Inside the cylindrical grid of an ionisation gauge, an electrode on the axis gathers the ions, and X-rays that strike it set the lowest pressure the gauge can read. It is carried by a 1.5 mm pin on the same axis, with 4 mm of the pin's side free; from the pin's end, an earthed can has a 3 mm hole at 3.8 to 4.2 mm, grid spokes come within 2.35 mm of the axis at 8.7 mm, the winding runs from 10.4 to 52 mm at an inner radius of about 9.6 mm, and wires cross the axis at 52.5 mm. The grid carries up to 500 V and needs 1 mm of clearance with the gauge mounted any way up and after bakes at 450 °C; 1,500 are needed a year, and the shop stocks fine wire in 0.1 mm steps only.

A thinner electrode catches fewer X-rays, so I take the thinnest wire in stock, 0.1 mm, and make it of tungsten for stiffness. The worst position is horizontal: the 49 mm free length sags by wL⁴/8EI = 0.55 mm at the tip. Wire of 0.2 mm would sag a quarter of that but catch twice the X-rays. The sag is affordable: about 9 mm remains to the winding and more than 2 mm to the spokes.

The wire cannot stand on the pin's end and still have a sound joint, so its foot lies along 3 mm of the pin's side and is spot welded there. That puts it 0.8 mm off the axis. Two bends of 1 mm radius bring it back within about 2.2 mm of the pin's end, before it reaches the can. It then passes the hole with 1.45 mm all round; uncranked, it would have 0.65 mm on one side.

The tip stops 49.2 mm beyond the pin. It thus runs through most of the winding and ends 3.3 mm short of the crossed wires.

CAD program (build123d, mm):

```python
"""Collector."""

from build123d import *

PIN_D = 1.5
PIN_Z = 20.8
COLLECTOR_Z = 70
COLLECTOR_WIRE = 0.1
COLLECTOR_LAP, COLLECTOR_JOG, COLLECTOR_BEND = 3, (0.3, 2), 1  # its foot lies on the side of the pin
SIDE_OF_PIN = (PIN_D + COLLECTOR_WIRE) / 2
COLLECTOR_PATH = [(SIDE_OF_PIN, -COLLECTOR_LAP), (SIDE_OF_PIN, COLLECTOR_JOG[0]), (0, COLLECTOR_JOG[1]), (0, COLLECTOR_Z - PIN_Z)]
d = COLLECTOR_WIRE
corners = COLLECTOR_PATH
radius = COLLECTOR_BEND

with BuildPart() as wire:
    with BuildLine(Plane.XZ):
        FilletPolyline(*corners, radius=radius)
    with BuildSketch(Plane.XY.offset(corners[0][1])), Locations((corners[0][0], 0)):
        Circle(d / 2)
    sweep()

result = wire.part
```
